- Carries a tilting bar of a microscope suspension and connects it to a brake that holds it still.
- Datum: the frame's front face; distances run into the frame.
- Bar: 28 mm thick with a 22 mm hole, its near face 6 mm in front of the datum. It must not turn or slip on the shaft.
- Two ball bearings, 20 × 32 × 7 mm, lie at 0 to 7 and 28 to 35 mm, with a spacer between their inner rings.
- Brake hub: bore 20 mm, from 35 to 60 mm, with a keyway for a 6 × 6 × 14 mm key. It passes 18 N m.
- Bearings and hub must be clamped without play.
- A cover's inside is at 73.5 mm.
- Bending at the front bearing: up to 20 N m. Tilt: 50° each way.
- One per stand, 300 a year.

Everything on this shaft can be clamped in one stack, so I give it a collar at one end and a thread at the other. A lock nut M17 × 1 draws hub, bearing, spacer and bearing against the collar. It goes on with medium thread locker, since the thread has no groove for a tab washer and the nut would otherwise work loose as the bar tilts. The collar's nose is only 23.5 mm across, so it touches the inner ring and not the outer one.

The front end is 22.06 mm for a press fit through all 28 mm of the bar. The collar, 28 mm across, stops it on the bar's face.

The bearings and brake fix the 20 mm diameter, and strength is ample: 20 N m over 785 mm³ is 25 MPa. The key carries 18 / 0.010 = 1.8 kN. On its 8 mm of straight flank, 2.5 mm high in the hub, that is 90 MPa, which C45 takes easily.

The shaft is turned, the key seat milled, and the seats ground so that bearings and brake run true. It ends at 66 mm, 7.5 mm short of the cover.

The model, in CadQuery:

```python
"""Lower bar shaft."""

import cadquery as cq

PRESS, FIRM_PRESS = 0.04, 0.06  # interference of pressed pins: in iron, steel and cast aluminium; in wrought aluminium
BRAKES = {  # N m: flange, bolt circle, screw, flange thickness, body, body's bore, length
    9: (80, 72, 4, 3, 63, 36, 22), 18: (100, 90, 5, 3, 80, 42, 25), 72: (150, 137, 6, 5, 125, 62, 36), 145: (190, 175, 8, 6, 160, 70, 42)}
KEYS = {"6x4": (6, 4, 2.5, 14), "6x6": (6, 6, 3.5, 14), "8x5": (8, 5, 3.1, 16), "12x8": (12, 8, 5, 32)}  # DIN 6885 A, the low form on hollow shafts: width, height, depth in the shaft, length
LOCK_NUTS = {17: (1, 28, 5), 25: (1.5, 38, 7), 35: (1.5, 52, 8)}  # DIN 981 by thread: pitch, outside, height


def keyway(key, d, z):
    """The seat of a parallel key, on the +x side of a shaft of diameter d, centred at z."""
    width, _, depth, length = KEYS[key]
    seat_width = width - PRESS / 2
    return (
        cq.Workplane("YZ", origin=(d / 2 - depth, 0, z))
        .slot2D(length - width + seat_width, seat_width, 90)
        .extrude(d / 2 + depth)
    )


def nut_end(m, shoulder):
    """Corners of a shaft's end for a lock nut: the relief behind the thread, then the thread."""
    pitch, _, height = LOCK_NUTS[m]
    root, end, chamfer = m - 1.6 * pitch, shoulder + height + 1, 0.8 * pitch
    return [
        (root / 2, shoulder - 0.5),
        (root / 2, shoulder + 1.5 * pitch),
        (m / 2, shoulder + 1.5 * pitch),
        (m / 2, end - chamfer),
        (m / 2 - chamfer, end),
    ]


FRAME_X = 622
FRAME_THICK = 35
BAR_X = 588
BAR_THICK = 28

collar = BAR_X + BAR_THICK - FRAME_X
seat_end = FRAME_THICK + BRAKES[18][6]
press_r = (22 + FIRM_PRESS) / 2

# half section: radius, z
profile = [
    (0, collar - BAR_THICK),
    (press_r - 1, collar - BAR_THICK),
    (press_r, collar - BAR_THICK + 1),
    (press_r, collar),
    (14, collar),
    (14, -2),
    (11.75, -2),
    (11.75, 0),
    (10, 0),
    (10, seat_end - 1),
    (9.5, seat_end - 0.5),
    *nut_end(17, seat_end),
    (0, seat_end + 6),
]

shaft = (
    cq.Workplane("XZ")
    .polyline(profile)
    .close()
    .revolve(360, (0, 0, 0), (0, 1, 0))
    .cut(keyway("6x6", 20, FRAME_THICK + 12))
)

result = shaft
```
